Anglers need one long fold-out tool that scrapes scales, pushes a swallowed hook free and touches up hook points, and 200,000 are made a year. It turns about 180° on a 4.85 mm journal; from there, with x to the open tip and y away from the channel's floor, a 1.2 mm spring tongue runs from (-20.5, -6) to x = 2.96 and presses toward the pivot. Folded in, it has 2.3 mm between a shim on the wall and the plier's jaws, a rim 8.5 mm above the pivot, a boss of R5.1 at 88 mm, and a 16 mm long finger notch in the wall at 41 mm that reaches down to 3.8 mm above the pivot. Expect 200 N at 41 mm, slime and salt spray.

Three jobs share one strip of 420 stainless, 1.8 mm thick and 76 mm long from the pivot, which leaves 0.5 mm to the jaws. Blanking forms the outline: nine scallops at 5.2 mm pitch, with rounded crests that scrape rather than cut, and a forked end with a rounded root that pushes the hook.

The file is two crossing rows of saw teeth, 0.25 and 0.16 mm deep at 1.2 mm pitch. It lies on the same face as the nail nick, the one toward the wall, so both are milled in one set-up while the steel is soft. The nick, 13 mm long, shows in the finger notch. The file serves soft metal and wood, but not hook points: at 52 HRC its teeth are no harder than many hooks, and a fine point drops into gullets about 1 mm wide. So the teeth end just short of 52 mm from the pivot, and from there to 70 mm the flat face is plated, as the last step, with diamond grit of about 0.05 mm in nickel, over a nickel strike that makes it hold on passivated steel. The grit stays within the 0.2 mm that the shim keeps free at the wall.

Hardening to 52 HRC follows the milling, then passivation, which slows rust but does not make 420 proof against salt: the tool must be rinsed in fresh water and dried after use, or it pits. At the base, a heel of R5.9 between two seats gives the snap, and a step at 3 mm passes the 200 N load to the tongue's end: 8,200 / 6.0 = 1,370 N.

CAD program (CadQuery, mm):

```python
"""Scaler."""

import cadquery as cq
from math import cos, radians, sin, sqrt, tan

FLOOR_Y = -7
REAR_PIN = (88, -1)
REAR_ROOT = 67.5
REAR_RIVET = (5, 4)
CAM_R, STEP_X, SPINE, BASE_HOLLOW = 5.9, 3, -6.9, 0.15  # base
STEP_ROOT, STEP_R = 4.6, 0.5  # the step's round root lies above the tongue's end
OPEN_ARM, SHUT_ARM = 2.1, 2.6  # the heel's corners on the tongue; the open one lifts it off the shut neighbours and takes all its force
SWING = {"Large knife": (0, 180), "Small knife": (0, 180.5), "Medium driver": (-4, 181.5), "Wide driver": (0, 187),
         "Scaler": (0, 178.5), "Small driver": (0, 182), "Cross driver": (-4, 181.5), "Can opener": (0, 182)}
KICKS = {"Large knife": (13.3, 1), "Small knife": (14.8, 0.8), "Medium driver": (8.7, 1), "Wide driver": (10.5, 1),
         "Scaler": (16, 0.8), "Small driver": (14, 0.8), "Cross driver": (9, 1), "Can opener": (11, 1)}
SCALER_T = 1.8
SCALER_L, SCALLOP_X, SCALLOP_PITCH = 76, 18.5, 5.2
SCALLOP_TOPS = [2.9, 2.4, 2, 1.7, 1.6, 1.5, 1.5, 1.5, 1.5]
FILE_PITCH, FILE_RAKE, FILE_LAND = 1.2, 25, 0.05  # saw teeth that cut toward the tip; FILE_RAKE is the lean of their faces
FILE_CUTS = [(21, 61, 12, 22, 0.25), (27.3, 130, 13.5, 21, 0.16)]  # where the first cut meets the spine, angle, length, count, depth
# The cuts end short of x = 52; from there to x = 70 the flat face is plated with diamond grit for hook points
SCALER_NICK = (44, -4.8, 13, 1.9)
NICK_DEPTH, NICK_R = 0.8, 0.5
OPEN_CORNER, SHUT_CORNER = (-OPEN_ARM, -sqrt(CAM_R**2 - OPEN_ARM**2)), (SHUT_ARM, -sqrt(CAM_R**2 - SHUT_ARM**2))
PIN_HEIGHT, REAR_L = REAR_PIN[1] - FLOOR_Y, REAR_PIN[0] - REAR_ROOT


def polar(r, angle):
    return r * cos(radians(angle)), r * sin(radians(angle))


def turned(corner, angle):
    x, y, *r = corner
    c, s = polar(1, angle)
    return (x * c - y * s, x * s + y * c, *r)


def rounded(sketch, corners):
    """An open outline from the first corner to the last, with an arc at each corner that has a radius."""
    sketch = sketch.moveTo(*corners[0])
    for before, (x, y, *r), after in zip(corners, corners[1:], corners[2:]):
        if not r:
            sketch = sketch.lineTo(x, y)
            continue
        corner = cq.Vector(x, y)
        back = (cq.Vector(*before[:2]) - corner).normalized()
        ahead = (cq.Vector(*after[:2]) - corner).normalized()
        half = back.getAngle(ahead) / 2
        start = corner + back * (r[0] / tan(half))
        middle = corner + (back + ahead).normalized() * (r[0] / sin(half) - r[0])
        end = corner + ahead * (r[0] / tan(half))
        sketch = sketch.lineTo(start.x, start.y).threePointArc((middle.x, middle.y), (end.x, end.y))
    return sketch.lineTo(*corners[-1])


def nick_radius(nick):
    return ((nick[2] / 2) ** 2 + NICK_DEPTH**2) / (2 * NICK_DEPTH)


def nick_section(nick):
    """Across a nail nick, as (y, depth): a steep wall, a round root and a slope that runs out toward the edge."""
    _, y, _, width = nick
    slope = NICK_DEPTH / (width - NICK_R)
    corner = NICK_DEPTH + slope * NICK_R + NICK_R * (sqrt(1 + slope**2) - 1)
    return [(y, -0.2), (y, corner, NICK_R), (y + (corner + 0.2) / slope, -0.2)]


def nail_nick(nick, face_z):
    side = 1 if face_z > 0 else -1
    x, centre_z = nick[0], face_z + side * (nick_radius(nick) - NICK_DEPTH)
    section = [(y, face_z - side * depth, *r) for y, depth, *r in nick_section(nick)]
    return (
        rounded(cq.Workplane("YZ", origin=(x, 0, 0)), section)
        .close()
        .revolve(40, (0, centre_z), (1, centre_z))
        .rotate((x, 0, centre_z), (x, 1, centre_z), -20)
    )


def on_tongue(x, hollow=0):
    """A point on the rear tongue as the shut implements hold it, from the pivot in the handle's axes."""
    return x, hollow - PIN_HEIGHT + (PIN_HEIGHT + SHUT_CORNER[1]) * (REAR_L + x) / (REAR_L + SHUT_ARM)


def blank(name, corners):
    """An implement's outline on its base: a round heel between the shut seat with its kick and the open seat with its step."""
    (opened, shut), (kick, kick_r) = SWING[name], KICKS[name]
    shut_seat = [turned(c, -shut) for c in (SHUT_CORNER, on_tongue(-STEP_X, BASE_HOLLOW), (*on_tongue(-kick), kick_r))]
    open_seat = [turned(c, -opened) for c in ((STEP_X, SPINE, 0.3), (STEP_X, -STEP_ROOT, STEP_R), OPEN_CORNER)]
    return (
        rounded(cq.Workplane("XY"), [*shut_seat, *corners, *open_seat])
        .threePointArc((-CAM_R, 0), shut_seat[0])
        .close()
    )


def implement(name, corners, thickness):
    return blank(name, corners).moveTo(0, 0).circle(REAR_RIVET[0] / 2).extrude(thickness / 2, both=True)


def scaler_outline():
    scallops = []
    for k, top in enumerate(SCALLOP_TOPS):
        x = SCALLOP_X + k * SCALLOP_PITCH
        scallops += [(x, top - 1.3 if k < 2 else top - 2, 1), (x + SCALLOP_PITCH / 2, top, 2.2)]
    x = SCALLOP_X + len(SCALLOP_TOPS) * SCALLOP_PITCH
    return [*scallops, (x, -0.5, 1), (x + 2, 1, 2), (SCALER_L + 0.4, 0.5, 0.25), (SCALER_L - 2.3, -2.7, 0.8), (SCALER_L + 0.4, -5.9, 0.25)]


scaler = implement("Scaler", scaler_outline(), SCALER_T).cut(nail_nick(SCALER_NICK, -SCALER_T / 2))
for first, angle, length, count, depth in FILE_CUTS:  # two crossing rows of gullets, each a steep face and a long back
    face = depth * tan(radians(FILE_RAKE))
    back = FILE_PITCH * sin(radians(angle)) - FILE_LAND - face
    gullet = (
        cq.Workplane(cq.Plane(origin=(first, SPINE, -SCALER_T / 2), xDir=(0, 0, 1), normal=(*polar(1, angle), 0)))
        .workplane(offset=-1)
        .polyline([(depth, 0), (0, back), (-0.1, back), (-0.1, -face), (0, -face)])
        .close()
        .extrude(length + 1)
        .val()
    )
    row = (
        cq.Workplane("XY")
        .pushPoints([(k * FILE_PITCH, 0) for k in range(count)])
        .eachpoint(lambda place: gullet.moved(place))
    )
    scaler = scaler.cut(row)

result = scaler
```
